Between the two wheels of a tracked pool cleaner, the loop of the left track is open to hands, leaves and stones. A cover is to close it; 30,000 are needed a year.

Coordinates in mm: x forward from the rear axle, y outward from the robot's middle, z up from the floor.
- Wheels: 100.1 across at x 0, z 55.2, and 88.7 across at x 256, z 49.6.
- Tips of the track's inner teeth: z 7.4 on the lower run; on the upper run z 103.1 over the rear axle, falling to 91.7 over the front.
- Chassis: two posts, 8 mm across, end at y 119, at x 72.5 and 189, z 55.3. Each has a 2.85 mm hole, 19 deep. Other ledges reach y 112.
- Nothing may stand out beyond y 150.
- The robot may be laid on this side, full of water: 100 N.
- Sunlight and chlorine; it comes off with a common screwdriver.

The cover lies inside the track's loop, so its outline follows what moves round it. It keeps 2.8 mm from each wheel and 0.6 mm from the tips of the track's teeth, and draft widens these gaps outward. It reaches inward to y 112, level with the ledges.

ASA stands sun and chlorine, and the shape moulds in a plain two-plate tool pulled sideways. The 2.4 mm shell has a crowned face that peaks near y 145.5, at z 50, so it touches first when the robot is laid down. It does not stay the resting place: the robot's weight lies well above that line, and the rear wheel's cap reaches y 145.2, so the robot tips over on to cap, track and handle. The cover is still reckoned for the whole 100 N, for that first touch.

Two hollow bosses carry that load straight to the posts: 50 N each on about 37 mm², roughly 1.4 MPa. A 3.5 × 32 mm screw passes through each and grips 10.5 mm of post. Its head sits in a well at y 140.5, below the face, where it cannot scratch a pool wall. A shallow curved recess, 110 mm long and 0.7 mm deep, marks the face.

The part in build123d (millimetres):

```python
"""Left side cover."""

import math
from build123d import *

WALL = 2.4
DRAFT = 0.7
FIT_DRAFT = 0.55
BOSS_D = 7.6
CLEAR_D = 3.9
TOWER_D, WELL_D = 13.2, 8.4  # hollow towers that take a screw's head
WHEELBASE = 256
TOOTH_PITCH = 5.1
REAR_TEETH = 63
FRONT_TEETH = 56
TOOTH_H = 2.2
BAND_T = 2.2
LUG_H = 3
PITCH_LINE = BAND_T / 2
REAR_R, FRONT_R = (teeth * TOOTH_PITCH / math.tau - PITCH_LINE for teeth in (REAR_TEETH, FRONT_TEETH))
REAR_Z, FRONT_Z = REAR_R + BAND_T + LUG_H, FRONT_R + BAND_T + LUG_H
TOP_RUN_TILT = 2 * math.atan((REAR_R - FRONT_R) / WHEELBASE)
COVER_FIXINGS, COVER_POST_Y, COVER_SEAT_Y = [(72.5, 55.3), (189, 55.3)], 119, 140.5
COVER_IN_Y, COVER_BOTTOM, COVER_GAP = 112, 8, 2.8
COVER_CROWN = [(141, 0, 0), (147.6, 52, 230), (140, 104, 0)]  # y, z, radius
SMILE_X, SMILE_Z, SMILE_L, SMILE_H, SMILE_DEEP = 130, 34.5, 110, (1.2, 6.5), 0.7


def outline(corners, inset=0.0):
    """A closed wire through corners (u, v, radius), moved inward by inset: one number, or one for each side."""
    points, count = [Vector(c[0], c[1]) for c in corners], len(corners)
    insets = inset if isinstance(inset, (list, tuple)) else [inset] * count
    turn = math.copysign(1, sum(a.cross(b).Z for a, b in zip(points, points[1:] + points[:1])))
    ways = [(b - a).normalized() for a, b in zip(points, points[1:] + points[:1])]
    bends = []
    for k, corner in enumerate(corners):
        before, after = ways[k - 1], ways[k]
        sine = before.cross(after).Z
        point = points[k] + (before * insets[k] - after * insets[k - 1]) * (-turn / sine)
        radius = corner[2] if len(corner) > 2 else 0
        if not radius:
            bends.append((point, None, point))
            continue
        radius = max(radius - math.copysign(1, sine * turn) * (insets[k] + insets[k - 1]) / 2, 0.3)
        half = math.acos(before.dot(after)) / 2
        reach = radius * math.tan(half)
        bends.append((point - before * reach, point + (after - before).normalized() * (radius / math.cos(half) - radius), point + after * reach))
    edges = []
    for (start, middle, end), following in zip(bends, bends[1:] + bends[:1]):
        edges += [Edge.make_three_point_arc(start, middle, end)] if middle else []
        edges.append(Edge.make_line(end, following[0]))
    return Wire(edges)


def ruled(first, a, second, b, plane=Plane.XY):
    return Solid.make_loft([plane.offset(a) * first, plane.offset(b) * second], ruled=True)


def upright(corners, z0, z1, inset=0.0, draft=DRAFT, plane=Plane.XY):
    """A prism from z0 to z1 that narrows toward z1 by its draft."""
    if not draft:
        return Solid.extrude(plane.offset(z0) * Face(outline(corners, inset)), plane.z_dir * (z1 - z0))
    return ruled(outline(corners, inset), z0, outline(corners, inset + abs(z1 - z0) * math.tan(math.radians(draft))), z1, plane)


def across(corners, y0, y1, inset=0.0, draft=DRAFT):
    """The same from a side view (x, z), along y."""
    return upright(corners, -y0, -y1, inset, draft, Plane.XZ)


def along(corners, x0, x1, inset=0.0, draft=DRAFT):
    """The same from a front view (y, z), along x."""
    return upright(corners, x0, x1, inset, draft, Plane.YZ)


def rod(diameter, start, end, draft=0.0):
    """A pin of that diameter at start, which narrows toward end by its draft."""
    way = Vector(end) - Vector(start)
    plane = Plane(start, z_dir=way)
    if not draft:
        return Solid.make_cylinder(diameter / 2, way.length, plane)
    return Solid.make_cone(diameter / 2, diameter / 2 - way.length * math.tan(math.radians(draft)), way.length, plane)


def stub(diameter, at, y0, y1, draft=0.0):
    return rod(diameter, (at[0], y0, at[1]), (at[0], y1, at[1]), draft)


def turned(corners, inset=0.0, x=0.0, angle=360.0, middle=0.0):
    """A profile (radius, z) revolved about the upright axis at x, through an angle centred on middle."""
    face = Plane.XZ * Face(outline(corners, inset))
    return Solid.revolve(face, angle, Axis.Z).rotate(Axis.Z, middle - angle / 2).translate((x, 0, 0))


def one(shape):
    """The largest solid that a cut has left."""
    return max(shape.solids(), key=lambda solid: solid.volume)


def cut(*shapes):
    add(list(shapes), mode=Mode.SUBTRACT)


def lens(length, above, below):
    """A pointed oval about the origin."""
    return Face(Wire([Edge.make_three_point_arc((-s * length / 2, 0), (0, s * h), (s * length / 2, 0)) for s, h in ((1, above), (-1, below))]))


def cover_crown(inset):
    return along([(COVER_IN_Y - 9, 0, 0), *COVER_CROWN, (COVER_IN_Y - 9, 104, 0)], 0, WHEELBASE, inset, 0)


def side_cover_form(inset):
    """The cover as a solid: a crowned face, and a flare round each wheel."""
    reach = 2 * bool(inset)
    wheels = [((0, REAR_Z), REAR_R + COVER_GAP), ((WHEELBASE, FRONT_Z), FRONT_R + COVER_GAP)]
    top = lambda x: REAR_Z + REAR_R - TOOTH_H - 0.6 - x * math.tan(TOP_RUN_TILT)
    with BuildPart() as form:
        add(cover_crown(inset))
        for (x, z), r in wheels:
            flare = turned([(0, 120), (r + 24, 120), (r + 24, 138 - inset), (r + 4, 144.7 - inset, 12), (0, 144.9 - inset)])
            add(Plane((x, 0, z), z_dir=(0, 1, 0)) * flare)
        add(across([(29, COVER_BOTTOM, 0), (229, COVER_BOTTOM, 0), (229, top(229), 0), (29, top(29), 0)], COVER_IN_Y - reach, 150, inset), mode=Mode.INTERSECT)
        cut(*[stub(2 * (r + inset), at, COVER_IN_Y - 3, 151, -DRAFT) for at, r in wheels])
    return one(form.part)


with BuildPart() as cover:
    add(side_cover_form(0))
    cut(side_cover_form(WALL))
    add([stub(TOWER_D, at, 144.2, COVER_SEAT_Y - WALL, 1) + stub(BOSS_D + 1.2, at, COVER_SEAT_Y, COVER_POST_Y, DRAFT) for at in COVER_FIXINGS])
    cut(*[stub(WELL_D, at, COVER_SEAT_Y, 148, -2) + stub(CLEAR_D, at, COVER_SEAT_Y + 1, COVER_POST_Y, -FIT_DRAFT) for at in COVER_FIXINGS])
    cut(Solid.extrude(Plane.XZ * Pos(SMILE_X, SMILE_Z, -COVER_SEAT_Y) * lens(SMILE_L, *SMILE_H), (0, 9, 0)) - cover_crown(SMILE_DEEP))

result = cover.part
```
